This lever locks and frees a ratchet wheel once in every step, in a clutch on the calf. Its own axis is the datum, x to the right, y up.

It is held fast on a 7.03 mm shaft. The wheel's centre is at (21, 11.5). It has 32 teeth, 26 mm across and 1.2 mm deep, with root radius 0.55 mm; the wheel is 2.5 mm thick. Engaged, the lever meets a tooth level with the wheel's centre, on the near side, and takes 284 N a stride and 449 N on a stair.

Two 2 mm pins circle the wheel's centre: one at 17.2 mm radius must push the lever in, the other at 14.4 mm must push it out. Outward swing ends at 17.5° on a 2 mm dowel at (0.4, 9.0). A sprung ball, 2.5 mm across with 0.8 mm of stroke and at most 1.6 N, presses up from straight below the axis and must hold the lever in either position. Sweat and a little grease are present. 20 a year.

Line contact with hard teeth decides the material: 420 stainless, milled soft, then hardened, with the bore ground for a press fit on the shaft.

The tip has a radius of 0.5 mm and sits at (8.65, 11.5), in the root of a tooth. The load then runs from tip to shaft almost along the lever. Hollows on both sides leave a neck 1.7 mm wide in a piece 2.3 mm thick. At 449 N it bears about 115 MPa of direct stress and, since it lies 0.66 mm off the line of force, some 270 MPa of bending. Hardened steel takes that easily.

Behind the tip a 25° ramp, 3.1 mm long, meets the outer pin, which drives the tip in among the teeth. The pin then runs off a rounded horn into the hollow in the back. That same hollow meets the dowel at the end of the outward swing.

Under the 10.5 mm hub stands a small nose with 35° flanks. The ball rests on one side of it or the other, so the lever stays in or out.

The part in CadQuery (millimetres):

```python
"""Pawl."""

import math
import cadquery as cq

LEAD_IN = 0.3  # at seats and pins
PAWL_AT = (-21, -11.5)
SEAT_D = 7
RATCHET_D = 26
TOOTH_DEPTH = 1.2
TOOTH_ROOT_R = 0.55  # room for a 1 mm cutter
PAWL_T = 2.3
PAWL_HUB_R = 5.25
PAWL_TIP_R = 0.5
PAWL_RAMP, PAWL_RAMP_L, PAWL_HORN_R = 25, 3.1, 0.8  # the engage pin lands on this ramp, and drives the tip in among the teeth
PAWL_THROAT = (11.6, 5.3, -6)  # centre and radius of the hollow under its tip
PAWL_BACK = (2.1, 10.2, -3)  # the engage pin runs off the horn into this hollow, and a tooth takes the load
NOSE_R = 0.2
NOSE_FLANK = 35
NOSE_CREST = 11.5


def polar(radius, angle, centre=(0, 0)):
    return (
        centre[0] + radius * math.cos(math.radians(angle)),
        centre[1] + radius * math.sin(math.radians(angle)),
    )


def tangent(a, b):
    """Direction of the outward normal along the line that runs from circle a to circle b, each (x, y, radius)."""
    span = math.dist(a[:2], b[:2])
    return math.degrees(math.atan2(b[1] - a[1], b[0] - a[0]) - math.acos((a[2] - b[2]) / span))


def belt(circles):
    """The outline of a belt that runs anticlockwise round circles (x, y, radius); a negative radius is a hollow."""
    outline = cq.Workplane("XY")
    for k, (x, y, radius) in enumerate(circles):
        start, end = tangent(circles[k - 1], circles[k]), tangent(circles[k], circles[(k + 1) % len(circles)])
        sweep = (end - start) % 360 if radius > 0 else -((start - end) % 360)
        first, middle, last = (polar(radius, start + sweep * share, (x, y)) for share in (0, 0.5, 1))
        outline = outline.lineTo(*first) if k else outline.moveTo(*first)
        outline = outline.threePointArc(middle, last)
    return outline.close()


TOOTH_GAP_R = RATCHET_D / 2 - TOOTH_DEPTH + TOOTH_ROOT_R
PAWL_TIP = (-TOOTH_GAP_R - PAWL_AT[0], -PAWL_AT[1], PAWL_TIP_R)
PAWL_HORN = (
    *polar(PAWL_TIP_R - PAWL_HORN_R, PAWL_RAMP + 90, polar(-PAWL_RAMP_L, PAWL_RAMP, PAWL_TIP)),
    PAWL_HORN_R,
)


def pawl_outline():
    """Drawn engaged. Lifted by NOSE_CREST, well over a tooth's height, the nose on its hub passes the detent's ball."""
    hub = (0, 0, PAWL_HUB_R)
    nose = polar((PAWL_HUB_R - NOSE_R) / math.cos(math.radians(NOSE_FLANK)), -90 - NOSE_CREST)
    return belt([hub, PAWL_THROAT, PAWL_TIP, PAWL_HORN, PAWL_BACK, hub, (*nose, NOSE_R)])


result = (
    pawl_outline()
    .extrude(PAWL_T)
    .faces(">Z")
    .workplane(origin=(0, 0, 0))
    .hole(SEAT_D)  # ground, pressed on the shaft
    .faces("<Z")
    .edges(cq.selectors.NearestToPointSelector((0, 0, 0)))
    .chamfer(LEAD_IN)
)
```
